We need the piece that carries a headlamp ahead of a small toy car's front gear motor. Take the centre of the lamp's pin as datum, x rearward. The lamp holder's pin comes down at x = 0, and two pins from the motor come down at x = 24 and 32 mm. All three start from one joint plane. Each has a 4.8 mm shank with two friction ribs, 4.96 mm across, a 6.0 mm collar reaching 0.85 mm past the plane, and a snap lip, 5.3 mm wide, from 7.0 to 7.9 mm past it.

A 7.4 mm wide beam runs alongside, 8 mm away centre to centre. Stay within 9.5 mm below the joint plane, for floor clearance. Children will also want to pin their own pieces on at 8 mm pitch. Worst load: the whole car, 5 N, lifted by the lamp 10 mm ahead of its pin. Indoor use; 40,000 a year.

Three pins on an 8 mm pitch and room for the child's own pieces lead to a straight beam with five holes, 39.4 mm long. At 7.4 mm wide it leaves 0.6 mm to the beam alongside. It is 7.8 mm deep, so each lip snaps into the far counterbore and ends flush.

Lifting the car puts at most 5 x 34 = 170 N mm on the section at the first motor pin. Counting only the 2.5 mm of wall beside the hole, over the 6.2 mm between counterbores, the section modulus is 2.5 x 6.2² / 6 = 16 mm³. That gives 11 MPa, which ABS carries easily.

It is injection moulded and parted at half height. Each mould half cores its own counterbores and 3 mm deep pockets between the holes, which keep the upright walls near 1.2 mm and leave a 1.8 mm web at half height. Only the rims round the counterbores are thinner: 0.55 mm, over a height of 0.8 mm. The holes open slightly toward their mouths for release and grip over the middle 4.4 mm.

CAD program (FreeCAD, mm):

```python
"""Lamp beam. The origin is its middle: the lamp's pin is at x = -16, and the joint plane at z = 4, 0.1 mm above the top face."""

import math
import FreeCAD as App
import Part
from FreeCAD import Vector

PITCH = 8.0
BEAM_W, BEAM_H = 7.4, 7.8
HOLE_D, CBORE_D, CBORE_H = 4.9, 6.2, 0.8
RING_D, POCKET_W, POCKET_H = 7.3, 5.2, 3.0  # a pocket leaves 1.1 mm of wall at the beam's flanks, 1.2 mm at the holes and 0.55 mm at their counterbores
LAND, FLARE = 2.2, 0.05  # a hole grips over twice LAND, and opens by FLARE a side toward its mouths
DRAFT = 0.6
HALF = BEAM_H / 2
LAMP_BEAM_HOLES = 5
SIDES = (-1, 1)
Z_AXIS = Vector(0, 0, 1)


def polygon_face(points):
    return Part.Face(Part.makePolygon(points + points[:1]))


def beam_body(length):
    """The beam without its holes, drafted both ways from its middle plane."""
    x, w = length / 2, BEAM_W / 2
    end_w = w - HALF * math.tan(math.radians(DRAFT))
    section = polygon_face([Vector(-x, y, z) for y, z in
                            [(-end_w, -HALF), (end_w, -HALF), (w, 0), (end_w, HALF), (-end_w, HALF), (-w, 0)]])
    middle = section.extrude(Vector(length, 0, 0))
    half_section = polygon_face([Vector(x, y, z) for y, z in
                                 [(0, -HALF), (-end_w, -HALF), (-w, 0), (-end_w, HALF), (0, HALF)]])
    right = half_section.revolve(Vector(x, 0, 0), Z_AXIS, 180)
    left = right.rotated(Vector(0, 0, 0), Z_AXIS, 180)
    return middle.multiFuse([left, right]).removeSplitter()


def pin_hole():
    """The room of a pin hole through a beam, counterbored at both ends. Two core pins meet in its middle."""
    r, bore, shoulder = HOLE_D / 2, CBORE_D / 2, HALF - CBORE_H
    counterbored = [(r, LAND), (r + FLARE, shoulder), (bore - FLARE, shoulder), (bore + FLARE, HALF + CBORE_H), (0, HALF + CBORE_H)]
    profile = [(x, -z) for x, z in counterbored[::-1]] + counterbored
    return polygon_face([Vector(x, 0, z) for x, z in profile]).revolve(Vector(0, 0, 0), Z_AXIS, 360)


def waist(z, less=0.0):
    """The outline at height z of the pocket between two neighbouring holes that lie along x."""
    ring, h, fillet = RING_D / 2 + less, POCKET_W / 2 - less, 0.2 - less
    # centre of the corner fillet, which touches the straight side and the ring
    y = h - fillet
    x = PITCH / 2 - math.sqrt((ring + fillet) ** 2 - y ** 2)
    a = math.atan2(y, PITCH / 2 - x)
    touch_x, touch_y = PITCH / 2 - ring * math.cos(a), ring * math.sin(a)
    b = (math.pi / 2 - a) / 2
    mid_x, mid_y = x + fillet * math.cos(b), y + fillet * math.sin(b)
    outline = [(x, -h), (mid_x, -mid_y), (touch_x, -touch_y), (PITCH / 2 - ring, 0),
               (touch_x, touch_y), (mid_x, mid_y), (x, h), (-x, h)]
    edges = []
    for s in SIDES:
        p = [Vector(s * px, s * py, z) for px, py in outline]
        edges += [
            Part.Arc(p[0], p[1], p[2]).toShape(),
            Part.Arc(p[2], p[3], p[4]).toShape(),
            Part.Arc(p[4], p[5], p[6]).toShape(),
            Part.LineSegment(p[6], p[7]).toShape(),
        ]
    return Part.Wire(edges)


def waist_pockets():
    return [Part.makeLoft([waist(s * HALF), waist(s * (HALF - POCKET_H), FLARE)], True, True) for s in SIDES]


holes = LAMP_BEAM_HOLES

beam = beam_body((holes - 1) * PITCH)
hole = pin_hole()
pockets = waist_pockets()
cuts = [hole.translated(Vector((i - (holes - 1) / 2) * PITCH, 0, 0)) for i in range(holes)]
for i in range(holes - 1):
    cuts += [pocket.translated(Vector((i - (holes - 2) / 2) * PITCH, 0, 0)) for pocket in pockets]

result = beam.cut(cuts)
Part.show(result)
```
